Between a motor rotor and the ball bearing behind it, a nut's clamping force has to pass along a 12.01 mm shaft that spins at 3,030 rpm. With the rotor's rear face, which surrounds a 14 mm bore, as datum, the bearing begins at 4.1 mm; its inner ring is about 14 mm across at the face, and only that ring may be touched. A fixed plate with a 16.4 mm hole stands from 3.6 to 4.1 mm, and fixed screw heads ahead of it leave a 19 mm free circle. The shop makes 1,200 joints a year with one of these in each.

Two flat, parallel ends and the right length are all that the clamp needs, so this is a short turned sleeve of 6061-T6, faced at both ends and left bare.

It is 4.1 mm long. The first 3.1 mm are 16.4 across, to reach past the rotor's bore and press on its face. The last millimetre steps down to 13.4, which keeps it on the bearing's inner ring and off the shields. The same step takes it through the fixed plate with 1.5 mm to spare all round, and the wide part ends 0.5 mm in front of the plate.

The bore is 12.1 mm and slides over the journal without being pressed. The bearing and rotor have their own seats, so the spacer need not centre anything.

The model, in OpenSCAD:

```openscad
// Rotor spacer, built at its height in the joint: the rotor's rear face is at z = 39.5, and the bearing is above it.

$fn = 96;

LEAD_IN = 0.3;
BREAK = 0.15;
ROTOR_L = 9;
Z_ROTOR = 30.5;
SHAFT_D = 12;
ABUT_D = 13.4;
COLLAR_D = 16.4;
Z_REAR_BEARING = 43.6;

Z_ROTOR_TOP = Z_ROTOR + ROTOR_L;
COLLAR_TOP = Z_REAR_BEARING - 1;
BORE_D = SHAFT_D + 0.1;

module half_section() {
    polygon([
        // outside, rising
        [COLLAR_D / 2 - BREAK, Z_ROTOR_TOP],
        [COLLAR_D / 2, Z_ROTOR_TOP + BREAK],
        [COLLAR_D / 2, COLLAR_TOP - BREAK],
        [COLLAR_D / 2 - BREAK, COLLAR_TOP],
        [ABUT_D / 2, COLLAR_TOP],
        [ABUT_D / 2, Z_REAR_BEARING],
        // bore, falling
        [BORE_D / 2, Z_REAR_BEARING],
        [BORE_D / 2, Z_ROTOR_TOP + LEAD_IN],
        [BORE_D / 2 + LEAD_IN, Z_ROTOR_TOP]
    ]);
}

module spacer() {
    rotate_extrude() half_section();
}

spacer();
```
